Design the link that joins a robot's shoulder joint to its upper arm tube. Datum: the joint's axis is z, its output face z = 0, and x runs along the arm.

- Output: 46 mm boss, twelve M5 and a 3 mm dowel on a 100 mm circle. One screw lies on x, and the dowel 15 degrees from it toward y.
- Below it: screw heads 141 mm across, up to z -15. The fixed barrel, 150 mm across, ends at z -17 and should look continuous with yours.
- Tube: bore 104, outside 112, axis at y -62, z 24, end at x 126. Its seat is 36 mm deep, with twelve M4 and one 3 mm pin 18 mm in. The pin is on the side toward the output (-z), midway between two screws.
- Cap: 150 mm across at z 64, with a 139.9 mm spigot 7 mm long and two M3 standoffs at 31 mm radius.

Wires run from the joint's middle into the tube. The joint gives up to 390 N m. One a year, indoors.

The tube's axis passes 62 mm beside the joint's, so the piece is a barrel with a slanting neck. At one a year it is milled from 6061 billet and anodised.

An 8 mm web inside the barrel takes the output's screws and is centred on the boss by a 46 H7 bore. Below the web a skirt, 144 mm inside and 3 mm thick, covers the gear and clears its screw heads by at least 1.5 mm. Above it a 140 mm bore takes the cap, whose standoffs screw into the web.

The neck ends in a spigot, 103.95 mm across and 36 mm long, which leaves 0.05 mm on the diameter for glue in the tube. Its wall is 7 mm, enough for the M4 threads. At 390 N m it sees about 10 MPa through those holes.

Three bores of 90, 62 and 26 mm step inward from the neck's mouth. They follow its slant, take out weight and open a way for the wires.

CAD program (CadQuery, mm):

```python
"""Upper arm root. Here z = 0 is the height of the tube's axis, so the output face lies at z = -24."""

import math
import cadquery as cq

J2_X = 62  # the shoulder's axis lies ahead of J1
UPPER_Y = 91  # the upper arm stands beside J1
BOND = 0.05  # glue line on diameter
EDGE = 0.5  # lead-in chamfer
CLEAR = {3: 3.4, 4: 4.5, 5: 5.5, 6: 6.6, 8: 9, 10: 11}  # ISO 273 medium
BOSS = 46
DOWEL, DOWEL_HOLE = 3, 3.2  # one pin clocks each cartridge, and one the link on its output

# The joint
JOINT_D, HIGH, HUB, WEB = 142, 42, 5, 8
SPLINE_PCD, COUNT, M = 100, 12, 5
FACE = HIGH + HUB  # the next link's web lies here

# The upper tube
TUBE_BORE, TUBE_SEAT, TUBE_COUNT, TUBE_M = 104, 36, 12, 4
TUBE_PIN = DOWEL  # clocks a tube's end, which is bonded on its spigot

CAP_D, CAP_BORE, CAP_SCREW_R, CAP_TURN = 150, 140, 31, 45
LOW, TOP = -40.5, 40
BLEND = 8
SEAT = 20 - UPPER_Y
MOUTH = 126
ROWS = [(0, -14, 56, 23, 3), (35, -27, 62, 26, 3), (65, -42, 64, 33, 2.8), (95, -56, 60, 48, 2.2), (MOUTH, -J2_X, 58, 58, 2)]
POCKETS = [(90, -J2_X, 0, 104), (62, -54, 0, 76), (26, -38, 0, 46)]


def neck_section(x, y, half_y, half_z, full):
    """2 is an ellipse; a greater fullness squares it."""
    section = cq.Workplane("YZ", origin=(x, 0, 0))
    if half_y == half_z:
        return section.center(y, 0).circle(half_y).val()
    ways = [(math.cos(a), math.sin(a)) for a in (math.radians(15 * k) for k in range(24))]
    sizes = [(abs(c) ** full + abs(s) ** full) ** (-1 / full) for c, s in ways]
    points = [(y + half_y * c * f, half_z * s * f) for (c, s), f in zip(ways, sizes)]
    return section.spline(points, periodic=True, makeWire=True).val()


def on_barrel(edge):
    points = [edge.positionAt(t) for t in (0, 0.3, 0.5, 1)]
    return edge.geomType() == "BSPLINE" and all(abs(math.hypot(p.x, p.y) - CAP_D / 2) < 0.01 for p in points)


# The barrel, and the neck blended into it
barrel = (
    cq.Workplane("XY", origin=(0, 0, LOW))
    .cylinder(TOP - LOW, CAP_D / 2, centered=(True, True, False))
    .rotate((0, 0, 0), (0, 0, 1), 180)
)
neck = cq.Workplane(obj=cq.Solid.makeLoft([neck_section(*row) for row in ROWS]))
root = barrel.union(neck)
root = root.edges().filter(on_barrel).fillet(BLEND)

# The neck ends in a spigot for a tube
spigot_d = TUBE_BORE - BOND
spigot = (
    cq.Workplane("YZ", origin=(MOUTH, -J2_X, 0))
    .circle(spigot_d / 2)
    .extrude(TUBE_SEAT)
    .faces(">X")
    .chamfer(1)
)
root = root.union(spigot)

# A web for the output's screws, with a skirt round the gear
web = SEAT + FACE
skirt_r = JOINT_D / 2 + 1
room = (
    cq.Workplane("XZ")
    .polyline([
        (0, LOW),
        (skirt_r + 1, LOW),
        (skirt_r, LOW + 1),
        (skirt_r, web),
        (BOSS / 2 + 1, web),
        (BOSS / 2, web + 1),
        (BOSS / 2, web + WEB),
        (CAP_BORE / 2, web + WEB),
        (CAP_BORE / 2, TOP - EDGE),
        (CAP_BORE / 2 + EDGE, TOP),
        (0, TOP),
    ])
    .close()
    .revolve(360, (0, 0), (0, 1))
)
root = root.cut(room)

web_plane = cq.Workplane("XY", origin=(0, 0, web))
root = (
    root
    .cut(web_plane.polarArray(SPLINE_PCD / 2, 0, 360, COUNT).circle(CLEAR[M] / 2).extrude(WEB))
    .cut(web_plane.polarArray(SPLINE_PCD / 2, 180 / COUNT, 360, 1).circle(DOWEL_HOLE / 2).extrude(WEB))
    .cut(web_plane.polarArray(CAP_SCREW_R, CAP_TURN, 360, 2).circle(3 / 2).extrude(WEB))
)

for d, y, z, floor in POCKETS:
    root = root.cut(cq.Workplane("YZ", origin=(floor, y, z)).circle(d / 2).extrude(2 * MOUTH))

# Screw holes run right across the hollow spigot; the pin's hole is on one side only
across = cq.Workplane("XY", origin=(MOUTH + TUBE_SEAT / 2, -J2_X, 0))
screw = across.circle(TUBE_M / 2).extrude(spigot_d / 2 + 1, both=True)
for k in range(TUBE_COUNT // 2):
    root = root.cut(screw.rotate((0, -J2_X, 0), (1, -J2_X, 0), (180 + 360 * k) / TUBE_COUNT))
root = root.cut(across.circle(TUBE_PIN / 2).extrude(-(spigot_d / 2 + 1)))

result = root
```
